- Top of a benchtop centrifuge's cabinet. It carries the vacuum vessel, lid hinges and lid lock, and keeps spills off the electronics.
- Datum: vessel axis, top face; x right, y back, in mm.
- Cabinet walls: y = -241 and 238, x = ±224. M4 screws enter 20 below the top: sides at y = 0, ±170; rear at x = ±100, ±140; front at x = ±170, these from inside into the fascia's own nuts.
- Vessel (17 kg with glass): its 326 rim passes upward. Its flange below takes six M5 screws on radius 174, with an O-ring at radii 165 to 169.
- Lock below: M4 screws at (-16, -194) and (28, -222). An 18 mm striker on the lid enters at (0, -208), swinging about the hinges' axis at y = 245, 1.5 above the top. A 38 mm solenoid slides in later from the right, along y = -208, 22 down.
- Gas springs sweep x = ±154 to ±181, y = 113 to 199. A rubber kerb 4 high, glued to the deck round each one's slot, holds back spills.
- Pushing the open lid back loads the rear screws with 690 N.
- 300 a year.

The deck has to hang a vessel, hold hinges and let several things pass, so I make it a shallow tray: 2 mm DC01 steel, laser-cut, bent and powder coated.

Its flanges turn down 31 mm, which leaves 11 mm of metal below the screws' centres. A thread cut in 2 mm would give M4 fewer than three turns, so the side and rear flanges take clinch nuts. The four rear ones share 690 N, about 170 N each. The front flange has plain 4.5 mm holes.

The vessel's opening is 327 mm. That clears the rim by 0.5 mm all round, and the metal still starts 1.5 mm inside the O-ring. The six flange screws carry 17 x 9.81 / 6 = 28 N each.

The side flanges begin only at y = -185. The solenoid's flank lies at -189, so it can slide in from the right with the deck already fitted. But ahead of these flanges a top that ended at x = ±220, where their bends start, would let a spill run into the cabinet through a gap of 4 x 56 mm at each side. So the top runs out flat to x = ±223.5 there, with a relief beside each bend: 2 mm wide at the side flanges, 4 mm at the front corners. Once the side panels are on, neutral-cure silicone sealant closes these reliefs, the 0.5 mm left along the panels, and the 4 mm reliefs at the rear corners too. Taking a panel off breaks the sealant, which must then be renewed.

Two slots of 34 x 106 mm leave at least 3 mm round the moving gas springs, and a 24 mm hole leaves 3 mm round the striker, or 2 mm in front of it as it swings through. The kerbs keep spills out of the slots.

The part in build123d (millimetres):

```python
"""Deck."""

from build123d import *

UP = (0, 0, 1)
RIGHT = (1, 0, 0)
BACK = (0, 1, 0)
CUT = Mode.SUBTRACT
HEIGHT = 340
THIN, THICK = 1.5, 2
LID_W = 451
LID_L = 480
FLOOR, DECK = 30, 283  # underside of the floor, top of the deck
FRONT, REAR, SIDE = -243, LID_L / 2, LID_W / 2 - THIN
DECK_LIP = 31
DECK_LIP_FROM = -185
LOW_ROW, HIGH_ROW, PANEL_SCREWS = FLOOR + 16, DECK - 20, (-170, 0, 170)
CLEAR = {3: 3.4, 4: 4.5, 5: 5.5}  # screw holes
CLINCH = {4: (5.4, 7.9, 2), 6: (8.7, 11, 4), 8: (10.5, 12.7, 5.5)}  # clinch nuts: shank, body, height
TRIM_T = 2
BAND = 8
GUARD_T = 4
GLASS_T = 25
GASKET_T = 2
FLOAT_UP = 1.5
FLOAT_DOWN = 2.5
FRAME_TOP = HEIGHT - THIN - TRIM_T - GUARD_T
GLASS_Z = FRAME_TOP - BAND - THIN - GASKET_T - FLOAT_UP - GLASS_T
LINER = GLASS_Z - FLOAT_DOWN - GASKET_T - THICK
HINGE_X = 120
LEAF_PITCH = 40
HINGE_Z = DECK + 1.5
LID_ROW = 2 * HINGE_Z - HIGH_ROW
LUG_H = 20
STRUT_X, STRUT_FOOT, STRUT_HEAD = 170, (190, FLOOR + THICK + LUG_H), (136, LINER - LUG_H)
STRUT_SLOT, SLOT_Y = (34, 106), (STRUT_HEAD[0] + STRUT_FOOT[0]) / 2
RIM_R = 163
FLANGE_SCREW_R = 174
LOCK_Y = -208
STRIKER_BORE = 24
BLOCK_SCREWS = ((-16, 14), (28, -14))


def at(x, y, z, way=UP):
    """A place whose z points along way."""
    return Plane((x, y, z), x_dir=BACK if way[0] else RIGHT, z_dir=way).location


def ring(r, count, z, way=UP, start=0):
    return [Rot(0, 0, start + 360 * i / count) * at(r, 0, z, way) for i in range(count)]


def behind(places, stack):
    """Where the nuts of these screws stand, behind a stack of sheet."""
    return [p * Pos(0, 0, -stack) * Rot(180, 0, 0) for p in places]


LEAF_X = [s * HINGE_X + d * LEAF_PITCH / 2 for s in (-1, 1) for d in (-1, 1)]
LOW_SCREWS, HIGH_SCREWS = ([at(s * LID_W / 2, y, z, (s, 0, 0)) for s in (-1, 1) for y in PANEL_SCREWS] for z in (LOW_ROW, HIGH_ROW))
DECK_HINGE_SCREWS, LID_HINGE_SCREWS = ([at(x, REAR + THICK, z, BACK) for x in LEAF_X] for z in (HIGH_ROW, LID_ROW))
BROW_SCREWS = [at(x, FRONT + 2 * THICK, HIGH_ROW, BACK) for x in PANEL_SCREWS[::2]]
DECK_NUTS = behind(HIGH_SCREWS, THIN + THICK) + behind(DECK_HINGE_SCREWS, 3 * THICK)
FLANGE_SCREWS = ring(FLANGE_SCREW_R, 6, DECK)
LOCK_SCREWS = [at(x, LOCK_Y + y, DECK) for x, y in BLOCK_SCREWS]


def folded(corners, thickness, plane):
    """The section of a bent sheet, whose metal lies left of a line through the corners."""
    with BuildSketch(plane) as sketch:
        with BuildLine():
            FilletPolyline(*[c[:2] for c in corners], radius=[c[2] for c in corners[1:-1]])
            offset(amount=thickness, side=Side.LEFT)
        make_face()
    return sketch.sketch


def tray(half, front, rear, t, sides, ends, sides_from=None):
    """A sheet with four flanges, bent up if their heights are positive and down if not; its corners are relieved."""
    r, way = 2 * t, 1 if sides > 0 else -1
    with BuildPart() as part:
        lengthwise = [(front, ends), (front, 0, r), (rear, 0, r), (rear, ends)][::way]
        extrude(folded(lengthwise, t, Plane.YZ), half - r, both=True)
        start = sides_from or front + r
        across = [(-half, sides), (-half, 0, r), (half, 0, r), (half, sides)][::way]
        extrude(folded(across, t, Plane.XZ.offset(-start)), rear - r - start, dir=BACK)
    return part.part


def holes(places, d, base=0, depth=7):
    """Holes at the places of fasteners, in a piece whose origin stands at the height base."""
    with Locations(*[Pos(0, 0, -base) * p for p in places]):
        Cylinder(d / 2, 2 * depth, mode=CUT)


with BuildPart() as part:
    add(tray(SIDE, FRONT + THICK, REAR - THICK, THICK, -DECK_LIP, -DECK_LIP, DECK_LIP_FROM))
    with BuildSketch():  # ahead of the side flanges the top runs out flat, 0.5 short of the panels; sealant closes the joints and reliefs
        with Locations((0, FRONT + 3 * THICK)):
            Rectangle(2 * (SIDE - 0.5), DECK_LIP_FROM - FRONT - 4 * THICK, align=(Align.CENTER, Align.MIN))
    extrude(amount=-THICK)
    holes(DECK_NUTS, CLINCH[4][0], DECK)
    holes(BROW_SCREWS + LOCK_SCREWS, CLEAR[4], DECK)
    holes(FLANGE_SCREWS, CLEAR[5], DECK)
    with BuildSketch():
        Circle(RIM_R + 0.5)
        with Locations((0, LOCK_Y)):
            Circle(STRIKER_BORE / 2)
        with Locations(*[(s * (STRUT_X - 2.5), SLOT_Y) for s in (-1, 1)]):
            RectangleRounded(*STRUT_SLOT, 5)
    extrude(amount=-THICK, mode=CUT)

result = part.part
```
